- **Job:** hold the front rubber loops of a quadcopter's slung body. The frame's front bar floats between the loops' strands, below the body's flat underside.
- **Datum:** on that underside, square above the bar's axis; x aft, z up.
- **Bar:** 8.5 mm, across the craft, axis at z -7.45. It moves 0.8 mm toward the body at full thrust and must not touch.
- **Loops:** two, of 2 mm cord, at y ±6.2, each 44 mm round when slack and to be stretched by about a quarter. Each end pulls about 9 N; thrust adds 5 N upward in all.
- **Body:** 2.3 mm pilot holes, 5.6 mm deep, at x ±12, y 0.
- **Stop:** a 3 x 4.4 mm key rises from the bar into the body at x -1.5; leave it 4 mm of play lengthwise and 1.5 mm across.
- **Motor leads:** aft of x 13, keep within y ±5.5.
- **Conditions:** outdoors, 60 °C storage; 50 a year.

Each loop needs an anchor on both sides of the bar, so the saddle has a block ahead of it and a lug behind it, 16 mm apart. Eyes of 2.4 mm, in pairs 4 mm apart, pass through 2.4 mm of wall on each side. That spacing gives the loops their stretch. Pockets in the front block make room for the cords' bends.

A spine only 2 mm thick joins the two ends, leaving 1.2 mm above the bar against the 0.8 mm it moves. The spine is 9.2 mm wide, so the strands pass beside it, and a 7 x 5.9 mm window lets the key through.

Thrust presses the saddle against the body, so two tapping screws from below are enough. They pass through 4.4 mm and bite 5.1 mm into the body. The rear flange is narrow, to clear the motor leads.

It is PETG, printed on the face that meets the body, with the lugs standing up. The rear lug is the weak point: the recess for the screw's head cuts it from 2.4 to 1 mm at the middle, and a loop tied short overloads it.

CAD program (FreeCAD, mm):

```python
"""Saddle. Under the body (here the tub), and screwed on from below. The origin lies on the body's underside, 71.9 mm aft of the brief's datum; x aft, z up."""

import math
import FreeCAD as App
import Part
from FreeCAD import Vector

SIDES = (-1, 1)
RING_Z = 40
PITCH = 180
HALF = PITCH / 2
CRANK = 18  # each bar steps inward by this, at 45 degrees
BAR = HALF - CRANK
KEY, KEY_PLAY = (3, 4.4, 8.7), (4, 1.5)  # on the front bar: a stop that keeps the tub off the propellers
SLOPE = math.degrees(math.atan(1 / 5))
DROP = 6.8
TUB = App.Placement(Vector(0, 0, RING_Z - DROP), App.Rotation(Vector(0, 1, 0), SLOPE))
NOTCH_W = 16
CORD_HOLE = 2.4
FRONT_BAR = TUB.inverse().multVec(Vector(-BAR, 0, RING_Z))
KEY_X = FRONT_BAR.x + FRONT_BAR.z * math.tan(math.radians(SLOPE))  # where the ring's key enters the floor
LOOP_REACH = NOTCH_W / 2
EYE_T = 2.4
EYE_PITCH = 4
FRONT_LOOP_Y = 6.2
SADDLE_W, SADDLE_H = 18.4, 11.8
SADDLE_NOSE = (-87.5, -82.3)  # at the top and at the bottom
SPINE_W, SPINE_T, FLANGE_T = 9.2, 2, 4.4
SADDLE_SCREWS = [(FRONT_BAR.x + s * 12, 0) for s in SIDES]
TAPPING_HEAD = 5.6
TAPPING_CLEAR = 3.3


def eyes(bar, y):
    """The four pairs of holes for a cross bar's two loops"""
    holes = []
    for s in SIDES:
        x = bar.x + s * (LOOP_REACH + EYE_T / 2) - EYE_T / 2
        for side in SIDES:
            for level in SIDES:
                start = Vector(x, bar.y + side * y, bar.z + level * EYE_PITCH / 2)
                holes.append(Part.makeCylinder(CORD_HOLE / 2, EYE_T, start, Vector(1, 0, 0)))
    return holes


front, back = FRONT_BAR.x - LOOP_REACH, FRONT_BAR.x + LOOP_REACH
profile = [(SADDLE_NOSE[0], 0), (SADDLE_NOSE[0], -FLANGE_T), (SADDLE_NOSE[1], -SADDLE_H), (front, -SADDLE_H), (front, 0)]
points = [Vector(x, -SADDLE_W / 2, z) for x, z in profile]
nose = Part.Face(Part.makePolygon(points + points[:1])).extrude(Vector(0, SADDLE_W, 0))
wall = Part.makeBox(EYE_T, SADDLE_W, SADDLE_H, Vector(back, -SADDLE_W / 2, -SADDLE_H))
spine = Part.makeBox(2 * LOOP_REACH, SPINE_W, SPINE_T, Vector(front, -SPINE_W / 2, -SPINE_T))

# flange for the rear screw
screw_x, screw_y = SADDLE_SCREWS[1]
flange = [
    Part.makeCylinder(SPINE_W / 2, FLANGE_T, Vector(screw_x, screw_y, -FLANGE_T)),
    Part.makeBox(screw_x - back, SPINE_W, FLANGE_T, Vector(back, -SPINE_W / 2, -FLANGE_T)),
]
saddle = nose.multiFuse([wall, spine] + flange).removeSplitter()

cuts = eyes(FRONT_BAR, FRONT_LOOP_Y)
pocket_w = CORD_HOLE + 0.4
for s in SIDES:  # pockets for the loops' bights
    corner = Vector(front - EYE_T - SADDLE_H, s * FRONT_LOOP_Y - pocket_w / 2, FRONT_BAR.z + EYE_PITCH - SADDLE_H)
    cuts.append(Part.makeBox(SADDLE_H, pocket_w, SADDLE_H, corner))

# window for the ring's key
window_l, window_w = KEY[0] + KEY_PLAY[0], KEY[1] + KEY_PLAY[1]
cuts.append(Part.makeBox(window_l, window_w, SPINE_T, Vector(KEY_X - window_l / 2, -window_w / 2, -SPINE_T)))

for x, y in SADDLE_SCREWS:
    cuts.append(Part.makeCylinder(TAPPING_CLEAR / 2, FLANGE_T, Vector(x, y, -FLANGE_T)))
    cuts.append(Part.makeCylinder(TAPPING_HEAD / 2 + 0.2, SADDLE_H, Vector(x, y, -FLANGE_T - SADDLE_H)))

for tool in cuts:
    saddle = saddle.cut(tool)

result = saddle.removeSplitter()
Part.show(result)
```
